- Parks the plugged upper end of a drain hose in an upright channel on a robot's back. Staff pull the end out rearward, aim it at a drain, and push it back.
- Datum: the hose's axis at its top end, z up.
- The plug has a neck 26 mm in diameter from z 0 to 12, with a 30 mm collar above it. The hose below is 30 mm outside.
- The channel's floor is flat ABS, 22 mm ahead of the axis and about 29 mm wide.
- The holder must carry the hose and the water in it, about 4 N, and a pull of 30 N as the plug comes out.
- No screws through the channel: its back is out of reach.
- Wet now and then; used daily.
- 600 a year.

Daily use by hand calls for a snap clip, open to the rear. A ring 34 mm across with a 26.1 mm bore takes the plug's neck. Its mouth is 24.4 mm wide, so each arm springs out 0.8 mm as the neck passes. Outside the mouth the arms flare, which guides the plug in without looking.

The ring is 8 mm high and lies from z 4 to 12. The plug's collar rests on top and carries the hose, and 4 mm stay free above the hose's end.

A block 20 mm wide joins the ring to the channel's floor and is bonded there, so nothing has to reach behind. The bond is 20 x 8 = 160 mm². The 30 N pull puts 0.2 MPa on it, and the hanging hose adds 4 × 22 / (20 × 8² / 6) = 0.4 MPa at its edge.

I sinter it in PA12, which is tough enough for arms 4 mm thick to flex every day and needs no tool.

The part in build123d (millimetres):

```python
"""Hose holder."""

from functools import cache
from build123d import *

UP = (0, 0, 1)
CUT = Mode.SUBTRACT
REAR = 928
CHANNEL_DEEP = 42
DRAIN_Y = 908


def seat(at, out, x=None):
    """The place of a part whose z axis points out of the face that it sits on."""
    return Location(Plane(at, x_dir=x, z_dir=out))


def block(x, y, z, mode=Mode.ADD):
    with Locations((sum(x) / 2, sum(y) / 2, sum(z) / 2)):
        Box(abs(x[1] - x[0]), abs(y[1] - y[0]), abs(z[1] - z[0]), mode=mode)


def rods(starts, way, d, length, mode=Mode.ADD):
    with Locations(*[seat(at, way) for at in starts]):
        Cylinder(d / 2, length, align=(Align.CENTER, Align.CENTER, Align.MIN), mode=mode)


def holes(starts, way, d, depth):
    rods(starts, way, d, depth, CUT)


def outline(plane, corners):
    """A sketch through corners (u, v) or (u, v, radius)."""
    if sum(a[0] * b[1] - a[1] * b[0] for a, b in zip(corners, corners[1:] + corners[:1])) < 0:
        corners = corners[::-1]
    with BuildSketch(plane) as sketch:
        Polygon(*[c[:2] for c in corners], align=None)
        for u, v, r in [c for c in corners if len(c) > 2]:
            fillet(sketch.vertices().sort_by_distance((u, v, 0))[0], r)
    return sketch.sketch


def about(middle, size):
    return middle - size / 2, middle + size / 2


def level(z):
    return Plane.XY.offset(z)


def both_sides(half):
    """Corners on the left, and their mirror images in the opposite order."""
    return half + [(-c[0], *c[1:]) for c in half[::-1]]


@cache
def make_hose_holder():
    """Bonded to the channel's floor."""
    with BuildPart() as holder:
        rods([(0, 0, 4)], UP, 34, 8)
        block(about(0, 20), (REAR - CHANNEL_DEEP - DRAIN_Y, 0), (4, 12))
        holes([(0, 0, 4)], UP, 26.1, 8)
        extrude(outline(level(4), both_sides([(12.2, 0), (12.2, 5.5), (18, 9), (18, 18)])), 8, mode=CUT)
    return holder.part


result = make_hose_holder()
```
